An absolute encoder reads each joint of a placing boom from the teeth of its slewing ring. We need the small gear on the encoder's shaft, one design for both joints, 120 a year. The rings have module 6 involute teeth at 20°: 156 teeth at a centre distance of 540 mm on one joint, 93 teeth at 351 mm on the other. Heights run down from the encoder's seat. The ring's teeth cover 34 to 80 mm on both joints, and the deck above ends at 20 mm. The shaft is 12 mm in diameter and ends at 70 mm, with a flat 1 mm deep on its last 34 mm. The gear drives only the encoder, at about 20°/s, in a greasy and dusty pan.

Both centre distances call for the same gear: 2 × 540 / 6 − 156 = 24 teeth, and 2 × 351 / 6 − 93 = 24. Its tip diameter is 156 mm.

The only load is the encoder's own drag, so the gear can be acetal. It runs against hardened steel without depending on grease, and doesn't rust. A face of 16 mm lies well within the ring's teeth. The teeth are 0.3 mm thinner than nominal at the pitch circle, so that they can't bind on a ring that runs slightly out.

A 36 mm hub brings the length to 34 mm, the length of the shaft's flat. Halfway up the hub, clear of the teeth, a tapped M6 hole takes a set screw onto that flat.

Blank, hub and bore are turned, then the teeth are hobbed. The hub is far smaller than the root circle, so the hob runs out freely.

The part in build123d (millimetres):

```python
"""Encoder gear. Z runs up from its toothed face, which lies level with the shaft's end, 70 mm below the encoder's seat."""

import math
from typing import NamedTuple
from build123d import *

X = Vector(1, 0, 0)
SIDES = (-1, 1)  # the two flanks of a tooth
ON_BASE = (Align.CENTER, Align.CENTER, Align.MIN)
PITCH = {3: 0.5, 4: 0.7, 5: 0.8, 6: 1, 8: 1.25, 10: 1.5, 12: 1.75, 16: 2, 20: 2.5, 24: 3}  # ISO 261, coarse


def sin(degrees):
    return math.sin(math.radians(degrees))


def cos(degrees):
    return math.cos(math.radians(degrees))


def tan(degrees):
    return math.tan(math.radians(degrees))


def polar(radius, angle, z=0):
    return Vector(radius * cos(angle), radius * sin(angle), z)


class Bore(NamedTuple):
    """A drilled hole; with a pitch it is tapped, and d is its thread."""

    at: Vector
    along: Vector
    d: float
    depth: float
    pitch: float = 0
    blind: bool = False


class Round(NamedTuple):
    """A turned piece along Z from 0: (diameter, z) along its outside and its bore, and grooves (diameter, from, to). root: the radius in its shoulder."""

    outside: tuple
    inside: tuple = ()
    grooves: tuple = ()
    holes: tuple = ()
    root: float = 0


def tapped(at, along, size, depth, blind=False, pitch=None):
    return Bore(Vector(at), along, size, depth, pitch or PITCH[size], blind)


def stepped(*steps, edge=1):
    """An outside profile from (diameter, length) steps, large end first, with both ends chamfered."""
    points, z = [], 0
    for d, length in steps:
        points += [(d, z), (d, z + length)]
        z += length
    return ((steps[0][0] - 2 * edge, 0), (steps[0][0], edge), *points[1:-1], (steps[-1][0], z - edge), (steps[-1][0] - 2 * edge, z))


def bored(d, length, edge=1):
    return ((d + 2 * edge, 0), (d, edge), (d, length - edge), (d + 2 * edge, length))


MODULE, PINION_TEETH, BACKLASH = 6, 24, 0.3
TIP_D = MODULE * (PINION_TEETH + 2)
ENCODER_SHAFT_D = 12
ENCODER_GEAR_W = 16
ENCODER_GEAR_L = 34
ENCODER_HUB_D = 36
SET_SCREW_Z = (ENCODER_GEAR_W + ENCODER_GEAR_L) / 2
ENCODER_GEAR = Round(stepped((TIP_D, ENCODER_GEAR_W), (ENCODER_HUB_D, ENCODER_GEAR_L - ENCODER_GEAR_W)), bored(ENCODER_SHAFT_D, ENCODER_GEAR_L, 0.5))
SET_SCREW_TAP = [tapped((ENCODER_HUB_D / 2, 0, SET_SCREW_Z), -X, 6, (ENCODER_HUB_D - ENCODER_SHAFT_D) / 2 + 1)]


def drill(holes):
    """Cuts the holes in the part being built. A blind thread has four pitches of core hole under it."""
    for d, depth in {(h.d, h.depth) for h in holes}:
        with Locations(*(Plane(h.at, z_dir=h.along) for h in holes if (h.d, h.depth) == (d, depth))):
            Cylinder(d / 2, depth, align=ON_BASE, mode=Mode.SUBTRACT)
    for h in holes:
        if h.blind:
            with Locations(Plane(h.at, z_dir=h.along)):
                Cylinder((h.d - h.pitch) / 2, h.depth + 4 * h.pitch, align=ON_BASE, mode=Mode.SUBTRACT)


def spin(*profile, mode=Mode.ADD):
    """Revolves (radius, z) corners about Z in the part being built."""
    with BuildSketch(Plane.XZ) as half:
        Polygon(*profile, align=None)
    revolve(half.sketch, Axis.Z, mode=mode)


def turned(piece):
    inside = piece.inside or ((0, 0), (0, piece.outside[-1][1]))
    with BuildPart() as p:
        spin(*((d / 2, z) for d, z in (*piece.outside, *inside[::-1])))
        if piece.root:
            d, z = piece.outside[3]
            fillet([e for e in p.edges().filter_by(GeomType.CIRCLE) if abs(2 * e.radius - d) + abs(e.arc_center.Z - z) < 0.01], piece.root)
        for d, low, high in piece.grooves:
            spin((d / 2, low), (d, low), (d, high), (d / 2, high), mode=Mode.SUBTRACT)
        drill(piece.holes)
    return p.part


def gear_outline(teeth):
    """Involute teeth at 20 degrees, the first on the X axis."""
    pitch_r = MODULE * teeth / 2
    base, tip, root = pitch_r * cos(20), pitch_r + MODULE, pitch_r - 1.25 * MODULE

    def half_angle(r):
        pressure = math.acos(min(base / r, 1))
        return math.degrees((math.pi * MODULE - 2 * BACKLASH) / (4 * pitch_r) + tan(20) - math.radians(20) - math.tan(pressure) + pressure)

    low = max(base, root)
    foot = half_angle(low) + (math.degrees(0.3 * MODULE / root) if low > root else 0)  # where the root's fillet ends
    radii = [low + (tip - low) * (k / 5) ** 1.5 for k in range(6)]
    with BuildLine() as tooth:
        for s in SIDES:
            Spline(*(polar(r, s * half_angle(r)) for r in radii))
            if low > root:
                TangentArc(polar(low, s * half_angle(low)), polar(root, s * foot), tangent=-polar(1, s * half_angle(low)))
        ThreePointArc(*(polar(tip, s * half_angle(tip)) for s in (-1, 0, 1)))
        ThreePointArc(*(polar(root, a) for a in (foot, 180 / teeth, 360 / teeth - foot)))
    return Face(Wire([edge.rotate(Axis.Z, k * 360 / teeth) for k in range(teeth) for edge in tooth.edges()]))


def toothed(blank, width):
    with BuildPart() as p:
        add(turned(blank))
        with BuildSketch() as gaps:
            Circle(TIP_D)
            add(gear_outline(PINION_TEETH), mode=Mode.SUBTRACT)
        extrude(amount=width, mode=Mode.SUBTRACT)
    return p.part


with BuildPart() as p:
    add(toothed(ENCODER_GEAR, ENCODER_GEAR_W))
    drill(SET_SCREW_TAP)

result = p.part
```
